Four paddle wheels a year are needed for rovers that run in dry soil simulant. The site compares results with an existing rig, so the drum is fixed at 100 mm across and 25 mm wide.

Datum: the outer end face of the hub, on the axis. The drum's middle plane lies 0.5 mm outside it. The hub ends in a flange 4 mm thick, 24 mm round with two flats 19 mm apart. Two M2.5 screws, 15 mm apart on a middle line parallel to the flats, stand 8 mm out of it for lock nuts. A user must be able to swap the wheel from outside.

On a hard floor the axle should ride about 59 mm up, because the rover's trailing foot is set for that height. It may rise and fall by 2.5 mm at most.

At stall the servo gives 0.93 N·m, and a single paddle may have to take it all.

An axle height near 59 mm sets lugs 10 mm high on the 100 mm drum. With twelve, the axle moves between 60.0 and 58.15 mm, a change of 1.85 mm. Ten would give 2.7 mm, which is too much.

The wheel is filament-printed in PETG, lying on its outer side. Each layer then holds whole lug sections, so a loaded lug doesn't pull layers apart. The web starts 10 mm above the bed, so it needs support under it, which must come off cleanly where the nuts seat. The lugs taper from 2.4 mm where they enter the rim to 1.5 mm at the tip, with a 0.8 mm blend. At stall one tip takes 0.93 / 0.06 = 15.5 N, which bends the root with 6.4 MPa.

The rim is 2 mm thick, on a closed web of 5 mm in the middle of the drum. A recess in the web, 2 mm deep with 0.2 mm of play, centres the wheel on the hub's flange. Its flats take torque, so the two clamping screws needn't carry it alone. Chamfers at the recess and the holes help the wheel on.

The model, in CadQuery:

```python
"""Wheel. Thin drum with twelve lugs on a closed central web. The web's inner face is z = 0, +z points outward, and the hub's end face (the datum) lies at z = 2."""

import math
import cadquery as cq

STUD_CLEAR = 2.9
PLAY = 0.2  # on each side
LEAD_IN = 0.4
DRUM_D, WHEEL_W = 100, 25
RIM_T, WEB_T = 2, 5
LUGS, LUG_H, LUG_T, LUG_BLEND_R = 12, 10, 1.5, 0.8
LUG_ROOT_T = 2.5  # in the middle of the rim's thickness; 2.4 where it enters the rim
STUD_PITCH = 15
SEAT_H = 2  # the flat recess that centres the wheel on its hub and drives it
HUB_FLANGE_D = 24
HUB_FLATS = 19
STUDS = [(-STUD_PITCH / 2, 0), (STUD_PITCH / 2, 0)]


def hub_flange(play=0):
    """Outline of the hub's flange, whose two flats drive the wheel; with play, of the wheel's seat."""
    r, y = HUB_FLANGE_D / 2 + play, HUB_FLATS / 2 + play
    x = math.sqrt(r**2 - y**2)
    return (
        cq.Workplane("XY")
        .moveTo(-x, -y)
        .lineTo(x, -y)
        .threePointArc((r, 0), (x, y))
        .lineTo(-x, y)
        .threePointArc((-r, 0), (-x, -y))
        .close()
    )


seat, root_r, tip_r = hub_flange(PLAY), DRUM_D / 2 - RIM_T / 2, DRUM_D / 2 + LUG_H
mid_plane = cq.Workplane("XY", origin=(0, 0, WEB_T / 2))

lug = (
    mid_plane
    .polyline([(root_r, -LUG_ROOT_T / 2), (tip_r, -LUG_T / 2), (tip_r, LUG_T / 2), (root_r, LUG_ROOT_T / 2)])
    .close()
    .extrude(WHEEL_W / 2, both=True)
)
tread = mid_plane.circle(DRUM_D / 2).extrude(WHEEL_W / 2, both=True)
for i in range(LUGS):
    tread = tread.union(lug.rotate((0, 0, 0), (0, 0, 1), i * 360 / LUGS))
tread = (
    tread.edges("|Z")
    .filter(lambda e: math.hypot(e.Center().x, e.Center().y) < DRUM_D / 2 + PLAY)
    .fillet(LUG_BLEND_R)
    .cut(mid_plane.circle(DRUM_D / 2 - RIM_T).extrude(WHEEL_W / 2, both=True))
)
wheel = tread.union(cq.Workplane("XY").circle(root_r).extrude(WEB_T))

# the hub's seat, with a lead-in at its edge and at the screws' holes
wheel = (
    wheel.cut(seat.extrude(SEAT_H))
    .edges(
        cq.selectors.BoxSelector(
            (-HUB_FLANGE_D, -HUB_FLANGE_D, -0.1), (HUB_FLANGE_D, HUB_FLANGE_D, 0.1), boundingbox=True
        )
    )
    .chamfer(LEAD_IN)
)
seat_floor = cq.Workplane(cq.Plane(origin=(0, 0, SEAT_H), xDir=(1, 0, 0), normal=(0, 0, -1)))
wheel = (
    wheel.copyWorkplane(seat_floor)
    .pushPoints(STUDS)
    .cskHole(STUD_CLEAR, STUD_CLEAR + 2 * LEAD_IN, 90)
)

result = wheel
```
